A servo drives a ball screw end to end, and this housing joins the motor to the screw's bearing wall. We need 500 a year. Distances run from the wall's face and the screw's axis.

- Wall: a 33.96 mm boss, 9 long. M4 screws enter from the wall at ±29.5, 23 above; M4 threads in the wall at ±10, 18.5 below; a 4 mm pin 23 above, standing out 4 mm.
- The screw's end reaches 41 mm; the 30 mm motor shaft should stop 3 mm short of it.
- Servo: 60 mm flange, 50 mm pilot, four M4 on a 70 mm circle, 3.82 N m peak.
- Clamp coupling: 30 across, 35 long; its screws must be reached with a key.
- The wall's own M3 screws, at ±39, 7 and 26 below, must stay reachable from the motor end.
- Flat bed 30.5 below, not to be touched. At most 95 wide and 39 above the axis. Indoors, behind the guard of the machine that the axis is built into.

Shaft lengths fix the motor face: 41 + 3 + 30 = 74 mm from the wall. The box is milled from one block of 6061-T6, so that motor pilot and wall seat are bored in one set-up and the two shafts line up without shims.

The 50 mm pilot bore runs on through the box up to the 9 mm back wall. It leaves a trough-shaped floor, 4 mm thick at its lowest point, and 10 mm of room round the coupling. It also lets a key reach the two lower screws from the motor end.

A top window, 51 × 60 mm, and open sides reach the coupling's clamp screws. They also let fingers reach the turning coupling, so the servo may run only behind the machine's guard. Two bars, 12.5 × 13 mm, and the trough join the ends. The motor face is 14 mm thick for 9 mm of M4 thread; four more M4 on 52 × 30 mm take an adapter. Four 3.8 mm holes pass a key to the wall's corner screws, outside the motor's flange. The underside stays 1.5 mm off the bed.

CAD program (build123d, mm):

```python
"""Motor box. x runs from the wall's face, with the motor toward -x.
z runs from the flat bed, so the screw's axis lies at z = 30.5 (AXIS_Z)."""

import math
from build123d import *

def both_sides(across, high):
    return [(-across / 2, high), (across / 2, high)]


def four_holes(first, second, centre=(0, 0)):
    return [(centre[0] + a * first / 2, centre[1] + b * second / 2) for a, b in ((-1, -1), (1, -1), (1, 1), (-1, 1))]


PITCH = {1.4: 0.3, 3: 0.5, 4: 0.7, 5: 0.8, 6: 1, 10: 1}
CLEARANCE = {3: 3.4, 4: 4.5}
RUN_OUT = 3  # pitches drilled beyond a blind thread
LEAD_IN = 0.5  # chamfer on seats and spigots
DOWEL_OUT = 4
DOWEL_SLIP = 4.1  # a dowel only clocks the motor box, which the pilot centres
DOWEL_SLIP_DEEP = DOWEL_OUT + 0.3
DOWEL_DRILL, DOWEL_RUN_OUT = 3.8, 1
WIDTH = 85
MOTOR_FLANGE, MOTOR_GAP = 60, 0.5  # the servo clears the flat bed
AXIS_Z = MOTOR_FLANGE / 2 + MOTOR_GAP
SIDE_SLOT_Z = 14
CORNER_HOLES = four_holes(78, 19, (0, SIDE_SLOT_Z))
FOOT_RELIEF = 1.5  # the motor box stays off the flat bed
BOSS_D = 34
BOX_L, BOX_H = 74, FOOT_RELIEF + 61
BOX_FACE_T, BOX_BACK_T, BOX_FRAME_T = 14, 9, 13
BOX_FLOOR_W, BOX_FLOOR_H = 50, FOOT_RELIEF + 19
WINDOW_L, WINDOW_W, WINDOW_R = BOX_L - BOX_FACE_T - BOX_BACK_T, 60, 5.5
WINDOW_X = -BOX_BACK_T - WINDOW_L / 2
BOX_CHAMFER = 1
MOTOR_PILOT, MOTOR_PCD = 50, 70  # 60 mm servo flange
MOTOR_HOLES = four_holes(MOTOR_PCD / math.sqrt(2), MOTOR_PCD / math.sqrt(2), (0, AXIS_Z))
ADAPTER_HOLES = four_holes(52, 30, (0, AXIS_Z))
MOTOR_THREAD = 9
KEY_HOLE = 3.8  # a hexagon key reaches the corner screws through these
BOX_SCREW_Z = AXIS_Z + 23
BOX_SCREWS = both_sides(59, BOX_SCREW_Z)  # from the wall into the box, reached from the wall's far side
TROUGH_SCREWS = both_sides(20, AXIS_Z - 18.5)  # from the box into the wall, reached through the motor pilot
BOX_DOWEL = (0, BOX_SCREW_Z)
BOX_THREAD = 7.5
BOX_RUN_OUT = 2  # pitches
UP = (Align.CENTER, Align.CENTER, Align.MIN)
DOWN = (Align.CENTER, Align.CENTER, Align.MAX)


def far_face(x):
    """The plane across the axis that looks away from the motor."""
    return Plane.YZ.offset(x)


def motor_face(x):
    """The plane across the axis that looks toward the motor."""
    return Plane((x, 0, 0), x_dir=(0, -1, 0), z_dir=(-1, 0, 0))


def drilled(d, deep):
    Cylinder(d / 2, deep, align=DOWN, mode=Mode.SUBTRACT)


def tapped(size, deep, run_out=RUN_OUT):
    drilled(size, deep)
    drilled(size - PITCH[size], deep + run_out * PITCH[size])


def reamed(d, deep):
    drilled(d, deep)
    drilled(DOWEL_DRILL, deep + DOWEL_RUN_OUT)


def bored(d, deep, lead_in=LEAD_IN):
    drilled(d, deep)
    Cone(d / 2, d / 2 + lead_in, lead_in, align=DOWN, mode=Mode.SUBTRACT)


with BuildPart() as box:
    with Locations((-BOX_L / 2, 0, FOOT_RELIEF)):
        Box(BOX_L, WIDTH, BOX_H - FOOT_RELIEF, align=UP)
    chamfer(box.edges().filter_by(Axis.Z).group_by(Axis.X)[0], BOX_CHAMFER)
    with BuildSketch(Plane.XZ.offset(BOX_FLOOR_W / 2), Plane.XZ.offset(-WIDTH / 2)) as sides:  # side windows
        Rectangle(BOX_L - BOX_FACE_T, BOX_H - BOX_FRAME_T, align=(Align.MAX, Align.MIN))
        fillet(sides.vertices().group_by(Axis.X)[0].sort_by(Axis.Y)[-1], WINDOW_R)
    extrude(amount=(WIDTH - BOX_FLOOR_W) / 2, mode=Mode.SUBTRACT)
    with BuildSketch(Plane.XY.offset(BOX_FLOOR_H)):  # top window
        with Locations((WINDOW_X, 0)):
            RectangleRounded(WINDOW_L, WINDOW_W, WINDOW_R)
    extrude(amount=BOX_H, mode=Mode.SUBTRACT)
    with Locations(motor_face(-BOX_L)):
        with Locations((0, AXIS_Z)):  # the pilot runs on through the floor, as room for the coupling
            bored(MOTOR_PILOT, BOX_L - BOX_BACK_T)
        with Locations(*MOTOR_HOLES, *ADAPTER_HOLES):
            tapped(4, MOTOR_THREAD)
        with Locations(*CORNER_HOLES):
            drilled(KEY_HOLE, BOX_FACE_T)
    with Locations(far_face(0)):
        with Locations((0, AXIS_Z)):
            bored(BOSS_D, BOX_BACK_T)
        with Locations(*BOX_SCREWS):
            tapped(4, BOX_THREAD, BOX_RUN_OUT)
        with Locations(*TROUGH_SCREWS):
            drilled(CLEARANCE[4], BOX_BACK_T)
        with Locations(BOX_DOWEL):
            reamed(DOWEL_SLIP, DOWEL_SLIP_DEEP)

result = box.part
```
